A cart's battery runs out to the rear on two rails. Each rail hangs from the frame at its front and rear end, and this is the piece that holds it. Datum: the rail's outer lower corner, seen along the cart.

- The rail is a channel, 70 mm high and 40 mm deep, open inboard.
- The deck's underside is 411 mm above the datum. A frame member beside each hanger can be welded to it.
- The tray passes close inboard of the rail: nothing may project past its inner edge.
- Outboard, 70 mm are free; below, 80 mm, down to the cart's ground clearance.
- Under the rail's rear end, a roller bracket 60 mm deep butts against the hanger.
- A 15 mm lug on the closed tray is held to the rear hanger by an M12 x 35 bolt with a 3 mm washer, 25 mm outboard and 34 mm up.
- With the battery out, the roller puts 6.5 kN on the hanger, 53 mm inboard of the datum.
- 240 a year, all alike if possible.

The rail has to be carried from below and from its back, without anything on its open side. An L-shaped plate does that: an upright 50 mm wide runs up behind the rail to the deck, and a toe reaches 40 mm under it, level with its inner edge.

The roller's load acts 53 + 25 = 78 mm from the upright's middle. That makes 6.5 x 78 = 507 N m; on a 20 x 50 mm section it gives 61 MPa, plus 6.5 MPa of tension. S235 is enough.

The toe is 60 mm deep, so the roller bracket's whole end can be welded to it. The 20 mm thickness also gives the M12 bolt 17 mm of thread.

The outline is laser-cut. The thread is tapped after welding, so that heat can't pull it out of place. Front and rear hangers share one shape.

The part in build123d (millimetres):

```python
"""Rail hanger. Its origin is the outer lower corner of the rail, which lies on its toe."""

from build123d import *

DECK_Z, DECK_T = 550, 8
UNDER_DECK = DECK_Z - DECK_T
PLATE_T = 5
CELL = (125, 173, 310)
COLUMNS = 6
ROWS = 4
CELL_GAP = 6  # a grid of sponge sheets stands between the cells and takes up their +-2
CELL_PITCH = (CELL[0] + CELL_GAP, CELL[1] + CELL_GAP)
CELL_ROOM = (COLUMNS * CELL_PITCH[0] + CELL_GAP, ROWS * CELL_PITCH[1] + CELL_GAP)
TRAY_W = CELL_ROOM[0] + 2 * PLATE_T
TRAY_PLAY = 5
TRACK_ROLLER = (52, 24)
TRAY_RUNNER, RUNNER_Z, RAIL = (25, 60), 165, (70, 40, 8)
RUNNER_OUT = TRAY_W / 2 + TRAY_RUNNER[0]
RAIL_OUT = RUNNER_OUT + TRAY_PLAY + RAIL[1]
RAIL_Z = RUNNER_Z - TRACK_ROLLER[0] / 2 - RAIL[2]
RAIL_HANGER_W, RAIL_HANGER_T = 50, 20
TRAY_BOLT_X = RAIL_OUT + RAIL_HANGER_W / 2
RAIL_HANGER_TAP = (TRAY_BOLT_X - RAIL_OUT, RUNNER_Z - RAIL_Z)

toe, top = -TRAY_RUNNER[1], UNDER_DECK - RAIL_Z
with BuildPart() as hanger:
    with BuildSketch():
        Polygon((0, 0), (-RAIL[1], 0), (-RAIL[1], toe), (RAIL_HANGER_W, toe), (RAIL_HANGER_W, top), (0, top), align=None)
    extrude(amount=RAIL_HANGER_T)
    with Locations(RAIL_HANGER_TAP):
        Hole(6)

result = hanger.part
```
